- Supports a drone's two battery leads where a cable tie binds them to the frame, so that a tug at the plug doesn't reach their solder joints.
- Datum: the top of a frame lug 11 mm wide, at its middle.
- The leads are soft silicone wire 3 mm across. They run side by side, 4 mm either side of the middle, with their undersides 6.2 mm above the lug.
- Two capacitor legs in sleeves, 1 mm across, pass between lug and leads, 1.75 mm either side of the middle and 2.4 mm up. They mustn't be crushed.
- The tie is 2.5 mm wide and goes round lug, support and leads.
- Motor vibration; a pull at every battery change.
- Yearly need: 5,000.

A hard block would let the leads slip and could cut their soft insulation, so this is rubber, which the tie can squeeze until it grips. The section is the same all along the leads, so a steel-rule die cuts it from 3 mm strip, just wider than the 2.5 mm tie.

It is an arch as wide as the lug, 11 mm, so the tie pulls straight down its sides. Its top is 6.2 mm up, where it meets the leads without bending them. The opening, 5 mm wide and 4.7 mm high, spans both capacitor legs and clears their tops by 1.8 mm. Two feet 3 mm wide stand directly under the leads to take the tie's force past the legs. With the tie at 10 N a side, each foot of 3 x 3 mm bears 1.1 MPa. Under an opening only 2.9 mm high, which just touches the legs, feet of rubber with a modulus of about 4 MPa would give by some 0.8 mm and bring the roof down on them. So the opening is higher and the rubber is 80 Shore A, with a modulus of about 9 MPa: the feet give by 1.1 / 9 x 4.7 = 0.6 mm.

The tie also turns inward over the leads and pushes them together with 10 N, and on a flat top only friction would keep them from sliding off the feet onto the roof. A rib 5 mm wide and 2 mm high fills the space between the leads and keeps them over the feet; it ends 1 mm below the tie. Rib and roof are 3.5 mm thick together, with a second moment of area of 3 x 3.5³ / 12 = 10.7 mm⁴. The leads press 1.25 mm above their mid-height, a moment of 12.5 N mm, so over the 5 mm opening they sag by about 12.5 x 5² / (8 x 9 x 10.7) = 0.4 mm. With the feet that makes 1 mm, and 0.8 mm stays free above the legs. Corners are rounded to 0.5 mm.

The part in FreeCAD (millimetres):

```python
"""Lead saddle."""

import FreeCAD as App
import Part
from FreeCAD import Vector

SEAM = 1  # in the drone's cage; FRAME_TOP and the heights ending in _Z count from its middle, 2 mm below the lug's top
FRAME_Z, FRAME_T = -SEAM / 2, 2.5
FRAME_TOP = FRAME_Z + FRAME_T
SADDLE_W = 11
SADDLE_ARCH_W, SADDLE_CORNER = 5, 0.5  # over the capacitor's legs
SADDLE_GAP, SADDLE_RIB_H = 1.8, 2  # room above the legs for the rubber to give; the rib that keeps the leads apart
GRIP_T = 3  # the strip, rubber of 80 Shore A
NUT_H = 1.6
BOARD_T = 1.6
GROMMET_FLANGE = 3
GROMMET_Z = FRAME_TOP + NUT_H
ESC_Z = GROMMET_Z + GROMMET_FLANGE
BATTERY_LEAD_D = 3
LEAD_Z = ESC_Z + BOARD_T + BATTERY_LEAD_D / 2
CAN_Z = 4.4
CAN_LEG_D = 1


def saddle_outline():
    """An arch that stands on the frame at y = 0, clears the capacitor's legs and carries the battery leads, with a rib between them."""
    high, arch = LEAD_Z - BATTERY_LEAD_D / 2 - FRAME_TOP, CAN_Z + CAN_LEG_D / 2 + SADDLE_GAP - FRAME_TOP
    rib = SADDLE_W / 2 - BATTERY_LEAD_D  # half its width
    side = [(SADDLE_ARCH_W / 2, arch), (SADDLE_ARCH_W / 2, 0), (SADDLE_W / 2, 0), (SADDLE_W / 2, high), (rib, high), (rib, high + SADDLE_RIB_H)]
    return side + [(-x, y) for x, y in reversed(side)]


points = [Vector(x, y, 0) for x, y in saddle_outline()]
part = Part.Face(Part.makePolygon(points + points[:1])).extrude(Vector(0, 0, GRIP_T))
corners = [e for e in part.Edges if e.BoundBox.ZLength > GRIP_T / 2]
part = part.makeFillet(SADDLE_CORNER, corners)

result = part
Part.show(result)
```
